- Holds a circuit board, a connector angle and a cable clamp inside a robot's base.
- Datum: the face of a sill inside a side window; x right, y up, depth inward.
- The sill has M4 threads at (−14, 0) and (22, 0). Its top edge is at y = 6.
- Everything enters through the window, which spans y = −6 to 101 and is 72 mm wide at its narrow top.
- The board's four M3 posts stand on the plane y = 23, at x = −15.5 and 23.5, depths 13.5 and 82.5.
- The connector angle is screwed on from below, with two M4 at x = −4, depths 26 and 70.
- The clamp's M4 screw is at (19, 84), its seat 105 deep and facing the window.
- Left of x = 12, keep the space deeper than 90 free for leads.
- A fitter may pull the clamp with 50 N.
- Dry; 400 a year.

One bent sheet can do all three jobs: a foot on the sill, a shelf for the board and an upright strip for the clamp. Two opposite 90° bends make it from a laser-cut blank, with no welding.

I use 4 mm 5052-H32, which bends well at the 5 mm inside radius. The thickness gives M4 more than five threads, so posts, angle and clamp screw straight into the sheet without nuts.

The shelf is 54 mm wide and stops 89 mm deep. From there only an 18 mm strip goes on, which leaves the leads their space. A 50 N pull at the clamp acts 61 mm above the shelf: 50 × 61 / (18 × 4² / 6) = 64 N/mm², about a third of yield.

The part is 97 mm high, so it goes straight in through the window.

The part in CadQuery (millimetres):

```python
"""Harness bracket."""

import cadquery as cq

CLEAR = {2.5: 2.9, 3: 3.4, 4: 4.5, 5: 5.5, 6: 6.6, 8: 9}

CLIP_WALL = 2
CLIP_ARM = 7
CLIP_THREAD = 4
BIG_CLIP = 20
BRACKET_X, BRACKET_Y, BRACKET_REACH = (-23, 13, 31), (-5, 23, 92), (89, 105)  # edge, strip, edge; foot, shelf, top; shelf, strip
BRACKET_SHEET, BRACKET_BEND, BRACKET_CLIP = 4, 5, 84
BOARD_REACH = 48
BASE_WALL_X, BASE_PLATE, BASE_PLATE_FOOT = -25, (48, 70, 80), 28  # the connector angle: its face; middle, width, height; length of its foot

(left, strip, right), (foot, shelf, top), (wide, reach), t = BRACKET_X, BRACKET_Y, BRACKET_REACH, BRACKET_SHEET
middle = (left + right) / 2

BOARD_SPOTS = [(middle + x, -BOARD_REACH + z) for x in (-19.5, 19.5) for z in (-34.5, 34.5)]
BASE_PLATE_SPOTS = [(BASE_WALL_X + BASE_PLATE_FOOT - 7, -BASE_PLATE[0] + z) for z in (-22, 22)]
BRACKET_SPOTS = [(-14, 0), (22, 0)]
BASE_CLIP_SPOT = (BIG_CLIP / 2 + CLIP_WALL + CLIP_ARM, BRACKET_CLIP)


def corner(y, z):
    return cq.selectors.NearestToPointSelector((middle, y, z))


bracket = (
    cq.Workplane("YZ", origin=(left, 0, 0))
    .polyline([(foot, 0), (shelf - t, 0), (shelf - t, -reach - t), (top, -reach - t), (top, -reach), (shelf, -reach), (shelf, t), (foot, t)])
    .close()
    .extrude(right - left)
    .edges(corner(shelf - t, 0) + corner(shelf, -reach))
    .fillet(BRACKET_BEND)
    .edges(corner(shelf, t) + corner(shelf - t, -reach - t))
    .fillet(BRACKET_BEND + t)
)

# below the shelf only the strip goes on
bracket = bracket.cut(
    cq.Workplane("XY", origin=(left, foot - 1, -2 * reach))
    .box(strip - left, top - foot + 2, 2 * reach - wide, centered=False)
)

# screws through the foot, the clip's thread in the strip
bracket = (
    bracket
    .copyWorkplane(cq.Workplane("XY", origin=(0, 0, t)))
    .pushPoints(BRACKET_SPOTS)
    .hole(CLEAR[4], t)
    .copyWorkplane(cq.Workplane("XY", origin=(0, 0, -reach)))
    .pushPoints([BASE_CLIP_SPOT])
    .hole(CLIP_THREAD, t)
)

# threads in the shelf for the connector angle and the board
bracket = (
    bracket
    .copyWorkplane(cq.Workplane("XZ", origin=(0, shelf - t, 0)))
    .pushPoints(BASE_PLATE_SPOTS)
    .hole(4, t)
    .copyWorkplane(cq.Workplane("XZ", origin=(0, shelf - t, 0)))
    .pushPoints(BOARD_SPOTS)
    .hole(3, t)
)

result = bracket
```
